- Front frame of a sealed outdoor camera pod; holds the glass and the wiper's servo.
- Datum: lens axis, on the frame's rear face; x across, y up, mm.
- Pod shell behind: 140 wide, top rounded at R70 and cut flat at y 67, sides straight to y −40, then tapering to 90 wide at y −77. M4 threads at (±51, 31) and (±50, −50); a gasket lies between.
- Glass from behind: rim 96 × 4, then a nose 86 across and 5 long, to end flush with the front so that the blade runs over it. A gasket, 1 thick when fitted, on each side of the rim.
- A camera carrier closes the glass in from behind: M3 at (0, 56), (±56, 2), (±22, −53).
- Wiper servo from behind at (−52, −22): nose 8 across, O-ring 8 × 1.5, flat shoulder; two M3 ears, 26 apart, square to the line to the lens.
- Rain to IP55. 60 a year.

The glass sets the thickness: 1 of gasket, 4 of rim and 5 of nose make 10 mm, and the nose then ends flush for the blade.

I mill the frame from 6061 plate. Its seats are cut from the back in one clamping. The outline follows the shell, but keeps the full round at the top. An 88 mm bore leaves 1 mm round the nose, and a 96.4 mm pocket, 6 mm deep, takes the rim and both gaskets. The remaining lip is 4 mm thick and holds the glass from the front, so no clamp ring stands in the wiper's way.

The M4 heads sink into 8 mm counterbores, 4.5 mm deep. All M3 threads are blind from the back, 7 mm deep, so they cannot leak.

The servo's nose passes an 8 mm hole. Behind it a recess 10.3 across and 2 deep squeezes the O-ring between nose and wall: (10.3 − 8)/2 = 1.15 mm for a 1.5 mm cord. About 3 mm of metal stays between this recess and the glass pocket. Outer edges are broken by 0.3 mm.

The part in build123d (millimetres):

```python
"""Camera bezel."""

import math
from build123d import *

THIN_FOAM = (1.5, 1)
PITCH = {3: 0.5, 4: 0.7, 5: 0.8, 6: 1, 8: 1.25, 12: 1.5, 16: 1.5, 18: 1, 22: 1, 25: 1.5}
CLEAR = {3: 3.4, 4: 4.5, 5: 5.5, 6: 6.6, 8: 9}
EDGE_BREAK = 0.3  # on cut edges that a hand meets: chamfered, tumbled or brushed
POD_R = 70
POD_CREASE = -40
POD_BOTTOM = -77
POD_FOOT = 45
BEZEL_T = 10
WINDOW_D = 88
PANE_D = 96
PANE_T = 4
PANE_ROOM = PANE_T + 2 * THIN_FOAM[1]
WIPER_AT = (-52, -22)
WIPER_EARS = 26
NOSE_D = 8
NOSE_RECESS = (10.3, 2)


def on(place, points):
    return [place * Pos(*p) for p in points]


def top(z):
    return Pos(0, 0, z)


def under(z):
    return Pos(0, 0, z) * Rot(180, 0, 0)


def above(z, points):
    return on(top(z), points)


def below(z, points):
    return [Pos(*p) * under(z) for p in points]


SIDES = (-1, 1)
POD_PORTS = [(s * x, y) for x, y in ((51, 31), (50, -50)) for s in SIDES]
SLED_SCREWS = [(0, 56), (-56, 2), (56, 2), (-22, -53), (22, -53)]
WIPER_MOUNT = Pos(*WIPER_AT) * Rot(0, 0, math.degrees(math.atan2(*WIPER_AT[::-1])) + 90)
WIPER_SCREWS = [(s * WIPER_EARS / 2, 0) for s in SIDES]


def outline(*corners):
    """A face through corners (x, y) or (x, y, radius)."""
    spots, runs = [Vector(*c[:2]) for c in corners], []
    for k, corner in enumerate(corners):
        p, r = spots[k], corner[2] if len(corner) > 2 else 0
        a, b = (spots[k - 1] - p).normalized(), (spots[(k + 1) % len(spots)] - p).normalized()
        half = math.radians(a.get_angle(b)) / 2
        runs.append([p + a * (r / math.tan(half)), p + (a + b).normalized() * (r / math.sin(half) - r), p + b * (r / math.tan(half))] if r else [p])
    edges = []
    for run, following in zip(runs, runs[1:] + runs[:1]):
        if len(run) > 1:
            edges.append(Edge.make_three_point_arc(*run))
        if (following[0] - run[-1]).length > 1e-4:
            edges.append(Edge.make_line(run[-1], following[0]))
    face = Face(Wire(edges))
    return face if face.normal_at().Z > 0 else -face


def mirrored(half):
    """Corners of the +x half, completed across x = 0."""
    return [*half, *[(-c[0], *c[1:]) for c in reversed(half)]]


def pad(face, start, end, place=Location(), mode=Mode.ADD):
    """Extrudes a sketch, or several, along the z of a place."""
    faces = [place * top(start) * f for f in (face if isinstance(face, list) else [face])]
    extrude(faces, end - start, dir=Plane(place).z_dir, mode=mode)


def drill(places, d, depth):
    with Locations(*places):
        Cylinder(d / 2, depth, align=(Align.CENTER, Align.CENTER, Align.MAX), mode=Mode.SUBTRACT)


def tap_blind(places, d, depth):
    drill(places, d, depth)
    drill(places, d - PITCH[d], depth + 3 * PITCH[d])


def pod_outline(grow=0.0):
    r, bottom = POD_R + grow, POD_BOTTOM - grow
    return outline(*mirrored([(POD_FOOT + grow / 2, bottom, 6), (r, POD_CREASE - grow / 3, 10), (r, r, r)]))


def bezel():
    pad(pod_outline(), 0, BEZEL_T)
    drill([top(BEZEL_T)], WINDOW_D, BEZEL_T)
    chamfer(edges().group_by(Axis.Z)[-1] + faces().sort_by(Axis.Z)[0].outer_wire().edges(), EDGE_BREAK)
    drill([under(0)], PANE_D + 0.4, PANE_ROOM)
    drill(above(BEZEL_T, POD_PORTS), CLEAR[4], BEZEL_T)
    drill(above(BEZEL_T, POD_PORTS), 8, 4.5)
    tap_blind(below(0, SLED_SCREWS), 3, 7)


with BuildPart() as front:
    bezel()
    drill(above(BEZEL_T, [WIPER_AT]), NOSE_D, BEZEL_T)
    drill(below(0, [WIPER_AT]), *NOSE_RECESS)
    tap_blind(on(WIPER_MOUNT * under(0), WIPER_SCREWS), 3, 7)

result = front.part
```
